- Job: carry one bearing of the close shaft in a spring-driven breaker. A prop on this shaft holds back the charged closing spring. The shaft turns by 19 degrees to let it go.
- Datum: the face of a 4 mm steel partition that looks toward the prop. It belongs to a welded frame and has a 20 mm hole.
- Shaft 11.95 mm, in a bought bush 12 x 14 x 15 mm.
- The prop is 8 mm thick, and its near face stands 16.5 mm from the datum.
- The shaft's other bearing lies 131 mm from the datum, beyond the prop and in line.
- Behind the partition a lever turns 0.5 mm from its far face.
- A fixed stud, 12 mm thick, runs parallel to the shaft at 21.9 mm between axes.
- Load: the spring turns the camshaft with 11 N m, which the prop holds at 30 mm radius.
- 10,000 operations; 1,500 pieces a year.

The prop holds 11 / 0.03 = 367 N, and it stands well clear of the partition. With a bearing in the partition itself, the load would act 22.5 mm from that bearing's middle. I bring the bearing out to the prop instead, which cuts this to 13 mm and bends the shaft less.

The boss therefore projects 15 mm and ends 1.5 mm short of the prop. Outside, the boss is 22 mm across. That gives 4 mm of wall round the bush and leaves about 5 mm to the fixed stud.

A spigot of 19.9 mm passes through the partition and ends flush with its far face, so the lever there turns freely.

I turn it from S235 because it is welded in. The bore is left undersize, then finished to 14 mm in line with the shaft's other bearing once the frame is welded. Otherwise weld distortion could make the shaft bind.

The model, in CadQuery:

```python
"""Prop boss."""

import cadquery as cq

FRAME_T = 4
PROP_BOSS_D, PROP_BOSS_SEAT, PROP_BOSS_L, PROP_BUSH = 22, 20, 19, (14, 15)  # the close shaft's bearing reaches out to the prop


def stepped_boss(d, seat, bore, shoulder, length, lead=0.5):
    """A boss that stands through its partition: z = 0 is its free end, toward the prop, and the datum face lies at z = shoulder."""
    return (
        cq.Workplane("XY")
        .circle(d / 2)
        .extrude(shoulder)
        .faces("<Z")
        .edges()
        .chamfer(lead)
        .faces(">Z")
        .workplane()
        .circle((seat - 0.1) / 2)
        .extrude(length - shoulder)
        .faces(">Z")
        .edges()
        .chamfer(lead)
        .faces(">Z")
        .workplane()
        .hole(bore)
    )


stock = 0

result = stepped_boss(PROP_BOSS_D, PROP_BOSS_SEAT, PROP_BUSH[0] - 2 * stock, PROP_BOSS_L - FRAME_T, PROP_BOSS_L)
```
